A snow thrower's auger housing is joined to its frame by two of these brackets, one at each side.

- Datum: the corner where the housing's flat steel back plate (2.5 mm) meets the inner face of the frame's side wall, at a right angle.
- The bracket stays on the back plate for good. The frame comes off for belt changes.
- Two M8 screws enter from outside the wall, 24.5 mm behind the plate and 125 mm apart in height. No spanner reaches the inside.
- On the left side a cable fitting comes through the wall 14.7 mm behind the plate and 10.5 mm below the screws' midpoint. Its nut has a 14 mm flange.
- When a shoe strikes a kerb, each screw pulls along the machine with up to 800 N.
- One piece must serve both sides. Outdoor use, wet and salt.
- 100,000 a year.

The job is an angle between two faces, so I blank and bend it from 4 mm S235. The foot, 24 mm wide, is spot welded to the back plate; the other leg lies flat on the frame wall and takes weld nuts behind its two 9 mm holes. It is painted with the housing.

The foot's bending sets the thickness. If it holds only at its far edge, 800 N acts on 22 mm, and the 54 mm of length beside each screw sees about 120 MPa. In 2.5 mm sheet that would be over 300 MPa, and S235 would yield.

A window 44 mm high in the middle clears the cable fitting's nut. It is centred between the screws, so the same piece fits left and right when turned over. It also cuts through the bend, leaving an 11 mm strip of foot that keeps both halves in line. The ends run 14 mm past the screws.

CAD program (FreeCAD, mm):

```python
"""Housing bracket."""

import FreeCAD as App
import Part
from FreeCAD import Vector

CLEAR = {5: 5.5, 6: 6.6, 8: 9}
SIDES = (-1, 1)
BACK_Y = 291
BACK_T = 2.5
REAR = BACK_Y + BACK_T
FRAME_SCREWS, BRACKET_T = [(318, 150), (318, 275)], 4

(y, low), (_, high) = FRAME_SCREWS
top = y - REAR + 14
inside = BRACKET_T  # bend radii
outside = inside + BRACKET_T

half = (high - low) / 2 + 14
centre = Vector(-outside, outside, -half)
diagonal = Vector(1, -1, 0).normalize()

a = Vector(-24, 0, -half)
b = Vector(-outside, 0, -half)
c = Vector(0, outside, -half)
d = Vector(0, top, -half)
e = Vector(-BRACKET_T, top, -half)
f = Vector(-BRACKET_T, outside, -half)
g = Vector(-outside, BRACKET_T, -half)
h = Vector(-24, BRACKET_T, -half)

profile = Part.Wire([
    Part.LineSegment(a, b).toShape(),
    Part.Arc(b, centre + diagonal * outside, c).toShape(),
    Part.LineSegment(c, d).toShape(),
    Part.LineSegment(d, e).toShape(),
    Part.LineSegment(e, f).toShape(),
    Part.Arc(f, centre + diagonal * inside, g).toShape(),
    Part.LineSegment(g, h).toShape(),
    Part.LineSegment(h, a).toShape(),
])
part = Part.Face(profile).extrude(Vector(0, 0, 2 * half))

holes = [
    Part.makeCylinder(
        CLEAR[8] / 2,
        100,
        Vector(-50, y - REAR, s * (high - low) / 2),
        Vector(1, 0, 0),
    )
    for s in SIDES
]

# room for the auger cable's elbow
window = Part.makeBox(26, 50, 44, Vector(-13, 0, -22))
window = window.makeFillet(
    3,
    [edge for edge in window.Edges if abs(edge.tangentAt(edge.FirstParameter).y) > 0.99],
)

result = part.cut(holes).cut(window)
Part.show(result)
```
